A robot's disc pusher is driven by an acetal gear of 36 teeth, module 1.5, 20°, which rides in a moving keeper of PA12. This part takes the gear's motion to the pusher. It slides 360 mm through the keeper, which is 48 mm long with the gear at its middle, and must fill the keeper's whole length at both ends of travel. The keeper's channel is 8.5 mm high, and its back wall stands 11.5 mm behind the pitch line. The pusher offers a pad, 27 mm long, that must not enter the keeper; it has two M3 clearance holes, 7 and 21 mm from its end and 6.5 mm behind the pitch line. The drive force is 37 N at most, with no grease. Light weight matters, since it starts and stops with every disc. Two a year.

The length follows from the travel: 24 mm of keeper on each side of the gear, 360 mm of travel and the 27 mm pad make 435 mm. That is 92.3 pitches, so I take 93, or 438 mm.

Acetal runs dry against the PA12 keeper. On the gear acetal meets acetal, a poorer pair that wears faster and may squeak when dry; at 37 N, or 4.7 N per mm of face, I accept that, but look at the teeth for wear whenever the keeper is open. The rack weighs about 55 g; in steel it would be about 300 g, all of it moving with the pusher. At 37 N the teeth are bent with only 37 / (7.94 x 1.5 x 0.48) = 6.5 MPa.

It is 12.7 mm deep with the teeth, so its back lies 11.2 mm behind the pitch line. That leaves 0.3 mm to the keeper's wall, which holds it in mesh and keeps the long free end from bending away. The 7.94 mm face leaves 0.3 mm above and below.

A strip is cut by laser, then gets its teeth and two 3.3 mm holes at one end, for the bolts to the pad.

CAD program (FreeCAD, mm):

```python
"""Pusher rack."""

import math
import FreeCAD as App
import Part
from FreeCAD import Vector

RIVET_HOLE = 3.3
MODULE = 1.5
PRESSURE_ANGLE = 20
BACKLASH = 0.12
RACK_FACE = 7.94
RACK = (12.7, RACK_FACE)  # depth, face
RACK_PITCH = math.pi * MODULE
RACK_RIVET_Y = MODULE - RACK[0] + 4.7
FEED_RACKS = {"Feed rack": (50, (14, 118, 222)), "Pusher rack": (93, (7, 21))}  # gaps, holes


def toothed_rack(gaps, holes):
    """The pitch line lies on y = 0."""
    slope, half, deep = math.tan(math.radians(PRESSURE_ANGLE)), RACK_PITCH / 4 + BACKLASH / 2, 1.25 * MODULE
    length = gaps * RACK_PITCH
    points = [Vector(0, MODULE - RACK[0], 0), Vector(length, MODULE - RACK[0], 0), Vector(length, MODULE, 0)]
    for k in reversed(range(gaps)):
        x = (k + 0.5) * RACK_PITCH
        points += [
            Vector(x + half + MODULE * slope, MODULE, 0),
            Vector(x + half - deep * slope, -deep, 0),
            Vector(x - half + deep * slope, -deep, 0),
            Vector(x - half - MODULE * slope, MODULE, 0),
        ]
    points += [Vector(0, MODULE, 0), points[0]]
    rack = Part.Face(Part.makePolygon(points)).extrude(Vector(0, 0, RACK[1]))
    rivets = [Part.makeCylinder(RIVET_HOLE / 2, RACK[1] + 2, Vector(x, RACK_RIVET_Y, -1)) for x in holes]
    return rack.cut(rivets)


result = toothed_rack(*FEED_RACKS["Pusher rack"])
Part.show(result)
```
